A small electric gripper has two jaws that close toward each other by 5 mm each. Design the one at the +x end. Datum: the middle of the case, at the height of its guide bars.

Two hardened bars of 4 mm h6 run along x at y = ±3.5. This jaw has the one at y = +3.5; the opposite jaw slides on the other and keeps to its own side of y = 0. The chamber is 30 mm long in x and 17 mm wide, with 1.6 mm corner radii. A drive spindle lies 9 mm above the bars at y = -3.5. Its nut has a neck 4.6 mm across and 3.04 mm long, and must be free to float.

A finger 9 mm wide hangs outside, held by M2.5 screws 8 and 13.5 mm below the bars. The case ends 4.5 mm below the bars, and screw heads stand 2 mm under it at (±17, ±8.5).

The fingertip, 63 mm below the bars, presses with 30 N. No regular greasing. 50 a year.

The fingertip is 63 mm below the bar, so the danger is that the jaw tilts and binds. What helps is a long sleeve. The chamber is 30 mm long and the stroke 5 mm, so 25 mm is the most that fits, and the chamber's ends then serve as stops.

The tip, pressing at the middle of its lowest tooth, and the nut tilt the jaw the same way: 30 x 61 + 58 x 9 = 2,350 N mm, or 94 N at each end of the sleeve. At a friction of 0.15 this adds 28 N, so the nut pulls about 58 N and the jaw still slides. Brass runs well on hardened steel with little grease, and mills cleanly.

The sleeve is 6.8 mm wide and stops 0.1 mm short of the middle. A horn above it fills the chamber's width with 0.02 mm a side, which keeps the jaw upright. Its open fork is 4.8 mm wide and lets the nut float. Below, a 5 mm tab has a channel of 9.06 mm for the finger. The channel's lips start 2.5 mm under the case and pass beneath the screw heads.

The model, in OpenSCAD:

```openscad
// Second jaw. The origin lies in the middle of the gripper's top, 66.5 mm above the brief's datum; z points up.

$fn = 96;
eps = 0.01;

LEAD_IN = 0.4;
SLIP_D = 4.03;
GRIP_L = 38;
GRIP_WALL = 4;
BODY_H = 44;
BAND_H = 13.5;
GUIDE_H = 13.5;
ROOM_W = 17;
ROOM_R = 1.6;
SPINDLE_Y = -3.5;
SPINDLE_Z = -BODY_H - BAND_H;
BAR_Y = 3.5;
BAR_Z = -66.5;
JAW_T = 5;
JAW_TRAVEL = 5;
SLEEVE_W = 6.8;
SLEEVE_H = 7.6;
JAW_CLEAR = 0.4;
JAW_LIP = 1;
HORN_T = 3;
HORN_TOP = 2.5;
NUT_NECK = 4.6;
NUT_FLOAT = 0.1;
JAW_X = GRIP_L / 2 - GRIP_WALL;  // outer face of an open jaw
SLEEVE_L = 2 * JAW_X - JAW_TRAVEL;
GRIP_BOTTOM = SPINDLE_Z - GUIDE_H;
FINGER_W = 9;
FINGER_SCREWS = [3.5, 9];
JAW_TAB = 12.5;
FINGER_PLAY = 0.06;
JAW_LIP_DROP = 2.5;  // the lips of a finger's channel end below the heads of the case's screws
SIDES = [-1, 1];

// A profile in y and z, extruded along +x from the given x.
module slab(x, length) {
    translate([x, 0, 0])
        rotate([90, 0, 90])
            linear_extrude(length)
                children();
}

module fillet_inner(r) {
    offset(r = -r) offset(delta = r) children();
}

// Bores run inwards from a face that looks along +x (side = 1) or -x (side = -1).
module drill(point, side, d, depth) {
    translate(point)
        rotate([0, side * 90, 0])
            translate([0, 0, -depth - eps])
                cylinder(d = d, h = depth + 2 * eps);
}

module bevel(point, side, d, size) {
    translate(point)
        rotate([0, side * 90, 0])
            translate([0, 0, -size])
                cylinder(r1 = d / 2, r2 = d / 2 + size + eps, h = size + eps);
}

// A fitted bore with its lead-in.
module seat(point, side, d, depth) {
    drill(point, side, d, depth);
    bevel(point, side, d, LEAD_IN);
}

// Drawn open, at the +x end. A long sleeve runs on a bar of its own, past the other jaw's; the horn over it forks round a spindle nut,
// and the tab under it takes a finger in a channel.
module jaw(nut_y) {
    inner = JAW_X - JAW_T;
    wall = ROOM_W / 2 - 0.02;
    fork = NUT_NECK + 2 * NUT_FLOAT;
    foot = GRIP_BOTTOM - JAW_TAB;
    top = SPINDLE_Z + HORN_TOP;
    near = BAR_Y - SLEEVE_W / 2;
    far = BAR_Y + SLEEVE_W / 2;
    low = BAR_Z - SLEEVE_H / 2 - JAW_CLEAR;
    high = BAR_Z + SLEEVE_H / 2 + JAW_CLEAR;
    lip_in = (FINGER_W + FINGER_PLAY) / 2;

    difference() {
        union() {
            // sleeve
            slab(JAW_X - SLEEVE_L, SLEEVE_L)
                translate([BAR_Y, BAR_Z])
                    offset(r = ROOM_R) offset(delta = -ROOM_R)
                        square([SLEEVE_W, SLEEVE_H], center = true);

            // tab
            slab(inner, JAW_T)
                fillet_inner(ROOM_R)
                    polygon([[far, foot], [far, BAR_Z], [near, BAR_Z], [near, low], [-far, low], [-far, foot]]);

            // horn
            slab(inner, HORN_T)
                difference() {
                    fillet_inner(ROOM_R)
                        polygon([[far, BAR_Z], [wall, high], [wall, top], [-wall, top], [-wall, high], [near, high], [near, BAR_Z]]);
                    hull()
                        for (side = SIDES)
                            translate([nut_y, top + side * HORN_TOP])
                                circle(d = fork);
                }

            // lips of the finger's channel
            for (side = SIDES)
                translate([JAW_X - eps, side > 0 ? lip_in : -far, foot])
                    cube([JAW_LIP + eps, far - lip_in, GRIP_BOTTOM - JAW_LIP_DROP - foot]);
        }

        seat([JAW_X, BAR_Y, BAR_Z], 1, SLIP_D, SLEEVE_L);
        bevel([JAW_X - SLEEVE_L, BAR_Y, BAR_Z], -1, SLIP_D, LEAD_IN);
        for (z = FINGER_SCREWS)
            drill([JAW_X, 0, GRIP_BOTTOM - z], 1, 2.5, JAW_T);
    }
}

jaw(SPINDLE_Y);
```
